- Drives a loader's axis along a straight-toothed rack: module 2.5, 20°, hardened. The shaft axis is 25 mm from the rack's pitch line.
- Datum: face of the aluminium profile that carries the rack; distances run away from it, along the shaft.
- The rack's teeth reach from 0.3 to 24 mm.
- Shaft: 22 mm, from 9 mm to a shoulder at 45 mm, with a 6 mm key standing 2.5 mm proud and an M8 thread in its end.
- Nothing may touch the profile, end fixing included.
- Between 27 and 55 mm the pinion passes through a 62 mm hole, already on its shaft.
- Peak tooth force 3.6 kN, reversing; up to 600 rpm.
- Oiled teeth, some fine chips.
- Yearly need: 120.

A 25 mm pitch radius at module 2.5 gives 20 teeth. The tips are 55 mm across, which passes the 62 mm hole. The teeth are 23 mm wide and begin 1 mm off the profile, so all of them work on the rack. At 3.6 kN the root bends at about 3,600 / (23 × 2.5 × 0.32) = 196 MPa, reversing, which calls for a case-hardened 16MnCr5.

The end fixing has only that 1 mm in front, so it goes inside: a recess 30 mm wide and 7 deep takes a washer with a countersunk screw. The wall from recess to tooth root is still 6.9 mm.

Behind the teeth a 38 mm hub runs to the shaft's shoulder, 44 mm overall. It is thinner than the 43.75 mm root circle, so the hob runs out freely. The order is turning, hobbing, broaching the keyway, hardening, then grinding the bore.

The part in CadQuery (millimetres):

```python
"""Pinion. z = 0 is its toothed end, 1 mm off the profile's face; z runs away from the profile."""

import math
import cadquery as cq

LEAD_IN = 0.5
MODULE, PINION_TEETH, BACKLASH = 2.5, 20, 0.12
PINION_FACE, PINION_L, PINION_HUB_D, PINION_RECESS = 23, 44, 38, (30, 7)
SHAFT_D = 22
KEY = (6, 6, 32)
KEYWAY_HUB = 2.8


def polar(radius, degrees):
    return (radius * math.cos(math.radians(degrees)), radius * math.sin(math.radians(degrees)))


def gear(module, teeth, backlash, addendum=1, dedendum=1.25):
    """The outline of a 20 degree involute gear, with a tooth on +x."""
    r = module * teeth / 2
    base, root, tip = r * math.cos(math.radians(20)), r - dedendum * module, r + addendum * module
    involute = lambda radius: math.tan(math.acos(base / radius)) - math.acos(base / radius)
    half = lambda radius: math.degrees((math.pi * module / 2 - backlash) / (2 * r) + involute(r) - involute(radius))
    low = max(base, root)
    middle = (low + tip) / 2
    outline = cq.Workplane("XY").moveTo(*polar(root, half(low) - 360 / teeth))
    for at in (360 * k / teeth for k in range(teeth)):
        outline = outline.lineTo(*polar(root, at - half(low)))
        if root < base:
            outline = outline.lineTo(*polar(low, at - half(low)))
        outline = (
            outline.threePointArc(polar(middle, at - half(middle)), polar(tip, at - half(tip)))
            .lineTo(*polar(tip, at + half(tip)))
            .threePointArc(polar(middle, at + half(middle)), polar(low, at + half(low)))
        )
        if root < base:
            outline = outline.lineTo(*polar(root, at + half(low)))
    return outline.close()


def make_pinion():
    hub = (
        cq.Workplane("XY")
        .circle(PINION_HUB_D / 2)
        .circle(SHAFT_D / 2)
        .extrude(PINION_L)
        .faces(">Z")
        .edges()
        .chamfer(LEAD_IN)
    )
    toothed = gear(MODULE, PINION_TEETH, BACKLASH).extrude(PINION_FACE)
    bore = cq.Workplane("XY").circle(SHAFT_D / 2).extrude(PINION_FACE)
    recess = cq.Workplane("XY").circle(PINION_RECESS[0] / 2).extrude(PINION_RECESS[1])
    keyway = cq.Workplane("XY").box(
        SHAFT_D / 2 + KEYWAY_HUB, KEY[0], PINION_L, centered=(False, True, False)
    )
    return hub.union(toothed).cut(bore).cut(recess).cut(keyway)


result = make_pinion()
```
